When the robot meets a wall or a post, this bar should touch first, at either end. 60 are needed a year.

- It is mounted on a flat steel end wall 3.2 mm thick, 320 mm wide and from 145 to 215 mm above the ground, by two M8 bolts 240 mm apart, at height 168. The bolts go in from inside the robot.
- The painted body above starts at height 196 and stands 5.6 mm further out than the wall. Its flat end is 452 mm wide, and its corners are cut back at 45 degrees.
- The bar may stand out up to 45 mm from the wall and be up to 620 mm long.
- Load: 1,030 N, the most that the tyres can push with, also at the bar's very end.
- Nothing may stick out of its front. Wet, muddy, and often knocked; a bent one should be quick to replace.

Bolts from inside and a clean front suggest a profile with slots: nuts slide into its rear slot, and no hole has to be drilled. I use 38.1 mm square T-slot profile in 6063-T6, sawn to 550 mm and anodised black. A replacement is one saw cut.

At 550 mm it covers the body's flat end with 49 mm to spare on either side, so it also shields the start of the corners. It stands 32.5 mm ahead of the paint, and its top lies 9 mm below the body's edge.

A push of 1,030 N at the very end acts 115 mm beyond the wall's edge, which makes 118 N m. At 170 MPa that needs 700 mm³ of section modulus, and this profile has several times as much. The bar then levers on the wall's edge and pulls mostly on the near bolt, only 40 mm inside it, with up to 1,030 × 115/40 = 2,960 N. An M8 of class 8.8 bears seven times that. The slot's lips are weaker than the bolt, so profile and nuts must be rated for a pull of at least 3 kN.

CAD program (CadQuery, mm):

```python
"""Bumper. It lies along x, with z up; the origin is its middle, 168 above the ground and 19.05 out from the wall."""

import cadquery as cq

PROFILE, SLOT, LIP, SLOT_DEEP, PROFILE_BORE, PROFILE_R = 38.1, 8.1, 4.5, 12.2, 6.6, 3  # 15 series T-slot
BUMPER_L = 550
BOTH = (1, -1)


def mirrored(half):
    """A run of points from y > 0, completed about the middle."""
    return [(-a, b) for a, b in reversed(half)] + half


def profile_bar(length):
    """38.1 square with four 8.1 slots (15 series), two fine grooves on either side of each."""
    face, floor = PROFILE / 2, PROFILE / 2 - SLOT_DEEP
    slot = [(5.3, floor), (10.2, floor + 4.9), (10.2, face - 2.4), (7, face - 2.4), (7, face - LIP), (SLOT / 2, face - LIP), (SLOT / 2, face - 0.6), (SLOT / 2 + 0.6, face)]
    cut = cq.Workplane("YZ", origin=(-length / 2, 0, 0)).polyline(mirrored(slot)).close()
    for x in [s * x for s in BOTH for x in (8.5, 13)]:
        cut = cut.moveTo(x - 0.7, face).lineTo(x, face - 0.4).lineTo(x + 0.7, face).close()
    cut = cut.extrude(length)
    corner = (
        cq.Workplane("YZ", origin=(-length / 2, 14.5, 14.5))
        .rect(5.4, 5.4)
        .extrude(length)
        .edges("|X")
        .fillet(1.5)
    )

    section = cq.Workplane("XY").box(length, PROFILE, PROFILE).edges("|X").fillet(PROFILE_R)
    for i in range(4):
        for tool in (cut, corner):
            section = section.cut(tool.rotate((0, 0, 0), (1, 0, 0), 90 * i))
    bore = cq.Workplane("YZ", origin=(-length / 2, 0, 0)).circle(PROFILE_BORE / 2).extrude(length)
    return section.cut(bore)


result = profile_bar(BUMPER_L)
```
